Under the payload of a survey boat goes a mat that keeps a hard case from slipping and rattling on an aluminium tray. The bay is 488 mm long and 244 mm wide; take its centre as datum, x along, y across. A clamping bar runs along the +y side, its underside 6 mm above the tray, on two round spacers of 16 mm diameter at x ±180. The bar slides to suit the case, so the spacers' centres move between y 58 and y 132, and the mat must stay put while they do. Cases weigh up to 50 kg and are 170 to 244 mm wide. Bilge water may reach the mat. Make 12 a year.

The load is gentle: 50 kg on a case 170 mm wide and about 480 mm long is 490 / 0.082 = 6 kPa. A soft, grippy sheet does the job, and closed-cell EPDM foam soaks up no bilge water.

Thickness is bounded by the clamping bar. At 5 mm the mat passes beneath it with 1 mm to spare, so the bar slides without rucking it up.

The outline is 482 × 238 mm, 3 mm inside the bay all round, with 10 mm corners. Two slots, 20 mm wide, run in from the +y edge at x ±180 and give each spacer 2 mm on either side. Their round ends lie at y 38, so a spacer at its innermost still has 12 mm ahead of it. The foam between the slots stays whole and supports even the narrowest case. The mat is a flat shape, cut straight from sheet.

CAD program (CadQuery, mm):

```python
"""Payload mat."""

import cadquery as cq

TRAY_L = 790
BATTERY = (240, 170, 265)
PAYLOAD_MAT_T = 5
BAY_STOP = (20, 2, 300)
BAY_W = 244
BAY_STOP_X = ((BAY_STOP[0] - TRAY_L) / 2, (3 * BAY_STOP[0] - TRAY_L) / 2 + BATTERY[0] + 2, (TRAY_L - BAY_STOP[0]) / 2)
BAY_L = BAY_STOP_X[2] - BAY_STOP_X[1] - BAY_STOP[0]
SIDE_BOLT_X = 180
SIDE_SPACER = (16, 9.5, 0, 6)
SIDES = (-1, 1)
SIDE_STOP_TRAVEL = BAY_W - BATTERY[1]

# ways for the side stop's spacers
ways = (
    cq.Workplane("XY")
    .pushPoints([(side * SIDE_BOLT_X, BAY_W / 2) for side in SIDES])
    .slot2D(2 * SIDE_STOP_TRAVEL + SIDE_SPACER[0] + 4, SIDE_SPACER[0] + 4, 90)
    .extrude(PAYLOAD_MAT_T)
)

mat = (
    cq.Workplane("XY")
    .box(BAY_L - 6, BAY_W - 6, PAYLOAD_MAT_T, centered=(True, True, False))
    .edges("|Z")
    .fillet(10)
    .cut(ways)
)

result = mat
```
